Two of these hook under opposite sides of a valve stem's head (6 x 1.8 mm, over a groove 4 mm in diameter and 3.5 mm high) so that an actuator can pull it; each bears 250 N in service and at most 500 N from the hand key, in damp air; 100,000 a year. They lie side by side, one turned by 180°, in a core's slot 3.1 mm high, 12.2 mm wide and 10 mm long, with a roof groove 1.7 x 1 mm along each side; the head enters from below, through a 6.5 mm bore in the core. From the stem's axis, a pocket beside the slot, to x = 9.2 and from y = -5 to 3.5, holds a spring 2.7 x 6.3 mm that presses each catch toward a wall at y = -5.1; it opens 1.3 mm, to a stop at y = 7, by a finger button outside a window at y = -8.4, behind which a slide's lips, 3.9 mm apart, lock at y = -8.7.

Each catch needs a ramp, a hook, a guide and a button in a piece 3 mm thick. Metal injection moulding forms them together, and the flat underside carries the part while it sinters. Stainless 420 resists damp and hardens to 50 HRC.

The hook bears on about 3 mm² of the head: 250 / 3 = 83 MPa in service and 500 / 3 = 167 MPa with the key.

The ramp leans 40° from the stem's axis over 2.1 mm of height. The core's bore lets the head stray by (6.5 - 6) / 2 = 0.25 mm, to 3.25 mm from the axis. At 30° the ramp's mouth would reach only 3.06 mm, 0.19 mm short of that, and the head could butt on the hook's flat underside. At 40° the mouth reaches 3.15 - 1.3 + 2.1 x tan 40° = 3.61 mm, so the head always starts on the slope. A centred head opens the catch by about 1.1 mm of the 1.3 mm available. One that strays the full 0.25 mm brings the catch to its stop, where the hook stands 3.15 mm from the axis, and the slope guides the head back by the last 3.25 - 3.15 = 0.1 mm.

Each catch keeps to its own half of the slot, 0.1 mm from the other. A tongue, 1.5 mm wide and 1 mm high, runs in the roof's groove and keeps it straight. A side wing takes the spring. The button is 5.6 mm wide on a 3.4 mm neck, so the slide's lips can hold it from behind.

The part in build123d (millimetres):

```python
"""Stem catch. The two lie side by side, and hook under opposite sides of the stem's head until their buttons are pinched."""

from math import radians, tan
from build123d import *

CAGE_BULGE = 8.4
CORE_Y = 5
CATCH_T = 3
PUSH_X = 2.8
PUSH_NECK = 1.7
PUSH_BACK = CAGE_BULGE + 0.5
PUSH_Y = CAGE_BULGE + 1.5
CATCH_X = 6
CATCH_TRAVEL = 1.3
HOOK_Y = 4.2
WING_Y = 2.8
SPRING_FLOOR = 3.5
TONGUE_X = 4.5
TONGUE = 1
STEM_HEAD_D = 6
STEM_NECK_D = 4
CUT = Mode.SUBTRACT


def rect(x0, x1, y0, y1, r=0):
    return [(x0, y0, r), (x1, y0, r), (x1, y1, r), (x0, y1, r)]


CATCH_PLAN = [(-PUSH_NECK, -HOOK_Y - 2 * CATCH_TRAVEL), (-PUSH_NECK, -PUSH_BACK), (-PUSH_X, -PUSH_BACK), (-PUSH_X, -PUSH_Y, 0.8), (PUSH_X, -PUSH_Y, 0.8),
              (PUSH_X, -PUSH_BACK), (PUSH_NECK, -PUSH_BACK), (PUSH_NECK, -7.5, 0.3), (CATCH_X, -CORE_Y - 0.1), (9, -CORE_Y - 0.1, 0.3), (9, -WING_Y), (CATCH_X, -WING_Y, 0.2),
              (CATCH_X, 3.9, 1), (5.2, 7 - CATCH_TRAVEL, 0.5), (2.2, 7 - CATCH_TRAVEL, 0.3), (2.2, HOOK_Y, 0.3), (0.05, HOOK_Y), (0.05, -HOOK_Y - 2 * CATCH_TRAVEL)]


def outline(corners):
    with BuildSketch() as sketch:
        Polygon(*[c[:2] for c in corners], align=None)
        for x, y, *r in corners:
            if any(r):
                fillet(sketch.vertices().sort_by_distance((x, y, 0))[0], r[0])
    return sketch.face()


def pad(corners, start, end, draft=0, mode=Mode.ADD, plane=Plane.XY):
    """An outline extruded from start to end along the plane's normal; it narrows by the draft on its way."""
    way = plane.z_dir * (end - start)
    solid = Solid.extrude(plane.offset(start) * outline(corners), way)
    if draft:
        sides = [f for f in solid.faces() if abs(f.normal_at().dot(plane.z_dir)) < 0.5]
        solid = solid.draft(sides, Plane(plane.offset(start).origin, z_dir=way), draft)
    add(solid, mode=mode)


def turned(profile, places=((0, 0),), mode=Mode.ADD):
    """A profile of (diameter, z), revolved about an upright axis at each place."""
    corners = [(0, profile[0][1]), *[(d / 2, *rest) for d, *rest in profile], (0, profile[-1][1])]
    solid = Solid.revolve(Plane.XZ * outline(corners), 360, Axis.Z)
    with Locations(*places):
        add(solid, mode=mode)


def boss(d, start, end, places=((0, 0),), draft=0, mode=Mode.ADD):
    turned([(d, start), (d - 2 * abs(end - start) * tan(radians(draft)), end)], places, mode)


def hole(d, start, end, places=((0, 0),), draft=0):
    boss(d, start, end, places, draft, CUT)


bore, ramp = STEM_HEAD_D + 0.3, 2.1
with BuildPart() as part:
    pad(CATCH_PLAN, 0, CATCH_T)
    pad(rect(TONGUE_X, CATCH_X, 0.3 - CORE_Y, SPRING_FLOOR, 0.4), CATCH_T, CATCH_T + TONGUE)  # guides it in the core
    turned([(bore + 2 * ramp * tan(radians(40)), 0), (bore, ramp), (bore, CATCH_T)], [(0, -CATCH_TRAVEL)], CUT)  # the head pushes the hook aside
    hole(STEM_NECK_D + 0.2, 0, CATCH_T)

result = part.part
```
